Filtered air sinks through a clean machine and leaves by windows in its deck. Each short window needs a grille that lets the air out and keeps broken wafer pieces and dropped screws in.

- Window: 170 x 100 mm with 8 mm corner radii, in a 2 mm deck of stainless 304.
- The grille is fixed for good from below. There is 13 mm of free margin round the window on the deck's underside.
- At least 25% of the window's area must be open.
- Nothing more than 7 mm across may pass.
- The deck is wiped weekly with alcohol and water.
- 100 a year.

Welding to a stainless deck and wiping with alcohol both point to stainless 304, here 1 mm thick and polished. The blank is 190 x 120 mm, which laps the window by 10 mm all round. That rim stays unperforated, so spot welds have flat metal on both sides.

Round 6 mm holes stop anything over the limit and suit a standard punch. They stand in 11 staggered rows of 16, at 10 mm along the row and 8.7 between rows, which leaves about 4 mm of metal between neighbours in every direction. The 176 holes open 4,980 mm², or 29% of the window.

The field ends 4.5 mm inside the window's short sides and 3.5 mm inside the long ones, so no hole is half covered by the deck.

CAD program (CadQuery, mm):

```python
"""Short grille."""

import cadquery as cq


def grid(xs, ys):
    return [(x, y) for x in xs for y in ys]


SHORT_WINDOW = 170
WINDOW_W = 100
GRILLE_LAP = 10
GRILLE_T, GRILLE_HOLE, GRILLE_PITCH = 1, 6, (10, 8.7)


def grille_field(length, width=WINDOW_W):
    """The first hole, and the columns and staggered rows that fill a window."""
    (along, across), room = GRILLE_PITCH, (length - GRILLE_HOLE, width - GRILLE_HOLE)
    columns, rows = int(room[0] / along + 0.5), int(room[1] / across + 1)
    return ((0.5 - columns) * along / 2, (1 - rows) * across / 2), (columns, rows)


def grille(length, width=WINDOW_W, lap=GRILLE_LAP):
    ((x, y), (columns, rows)), (along, across) = grille_field(length, width), GRILLE_PITCH
    field = [(x + along * (i + j % 2 / 2), y + across * j) for i, j in grid(range(columns), range(rows))]
    return (
        cq.Workplane("XY")
        .rect(length + 2 * lap, width + 2 * lap)
        .pushPoints(field)
        .circle(GRILLE_HOLE / 2)
        .extrude(-GRILLE_T)
    )


result = grille(SHORT_WINDOW)
```
